An encoder's glass code disc, 37 mm across with a 12 mm bore and 1 mm thick, must turn with a motor shaft at up to 5000 rpm, running true because a mask stands only 0.3 mm away. The hub that carries it seats on a 14 mm shaft shoulder, taken as datum, over a stub 7.99 mm across and 11 long with an M3 thread in its end, and has to be turned to any angle before it is clamped. Two bearings of 12 mm bore lie on it at 4 to 9 and 9.3 to 14.3 mm, the disc's seat is at 16.8 mm, a lamp stands outside 13.6 mm radius, and a circuit board with a 9 mm hole begins at 20.3; the yearly need is 20,000.

Everything here is round and must be concentric, so the hub is turned from 303 stainless bar. Journal, bore and shoulder come from one chucking, and the disc's seat is cut in a collet.

The bore is 8 mm and ends 1.5 mm beyond the stub, so the hub always seats on the shaft's shoulder and not on the stub's end. An M3 screw through the 3.4 mm hole clamps it there. Friction holds it, which leaves the angle free for setting zero.

The journal is 11.98 mm, with a 0.012 mm gap for bonding the bearings. The wall over the stub is 2 mm. A 14.4 mm shoulder stops the rear inner ring without touching the outer one. The flange behind it is 22 mm across and 1.5 thick, which supports the glass and clears the lamp. An 11.94 mm spigot centres the disc while it is bonded.

The part in FreeCAD (millimetres):

```python
"""Encoder hub. Z runs away from the shaft, whose shoulder, the brief's datum, lies at z = -1.3."""

import FreeCAD as App
import Part
from FreeCAD import Vector

FRONT_THICK = 14
HOUSING_LENGTH = 84
REAR_THICK = 9
ENCODER_BEARING = (12, 21, 5, 14.9)  # 6801
STUB_D = 8
STUB_Z = -112
STUB_LENGTH = 11
GLUE_LINE = 0.03
M3_HOLE = 3.4
PLATE_THICK = 3
POST = (29, 7.5, 3)  # radius of its place, diameter, height
LEAF_THICK = 0.3
ENCODER_SEAT_Z = 2.7
PRELOAD_GAP = 0.3  # between the bearings: the front inner ring is bonded last, pushed toward the other with 10 N
BOND_GAP = 0.012  # both bearings are bonded under their preload, with the disc set 0.3 from the mask
HUB_FLANGE = (22, 14, 15.5)  # diameter, from, to
HUB_END = 17
HOUSING_END_Z = -FRONT_THICK - HOUSING_LENGTH
PLATE_Z = HOUSING_END_Z - REAR_THICK
COVER_Z = PLATE_Z - PLATE_THICK
LEAF_Z = COVER_Z - POST[2]
ENCODER_Z = LEAF_Z - LEAF_THICK
HUB_START = ENCODER_Z - STUB_Z


def section(points):
    """Half a section about Z, through (radius, z)."""
    corners = [Vector(r, 0, z) for r, z in points]
    return Part.Face(Part.makePolygon(corners + corners[:1]))


ENCODER_SEAT_END = ENCODER_SEAT_Z + 2 * ENCODER_BEARING[2] + PRELOAD_GAP
HUB_BORE_END = HUB_START + STUB_LENGTH + 1.5
HUB_SHOULDER_D = 14.4


def hub_points():
    """The hub's outside from the shaft's shoulder to its screw, as (radius, z)."""
    journal, shoulder, spigot = ENCODER_BEARING[0] / 2 - BOND_GAP, HUB_SHOULDER_D / 2, ENCODER_BEARING[0] / 2 - GLUE_LINE
    flange, start, end = HUB_FLANGE[0] / 2, *HUB_FLANGE[1:]
    return [(journal - 0.3, HUB_START), (journal, HUB_START + 0.6), (journal, ENCODER_SEAT_END), (shoulder, ENCODER_SEAT_END), (shoulder, start), (flange, start),
            (flange, end), (spigot, end), (spigot, HUB_END - 0.3), (spigot - 0.3, HUB_END)]


bore = STUB_D / 2
profile = section([*hub_points(), (M3_HOLE / 2, HUB_END), (M3_HOLE / 2, HUB_BORE_END), (bore, HUB_BORE_END), (bore, HUB_START + 0.3), (bore + 0.3, HUB_START)])
hub = profile.revolve(Vector(0, 0, 0), Vector(0, 0, 1), 360)

result = hub
Part.show(result)
```
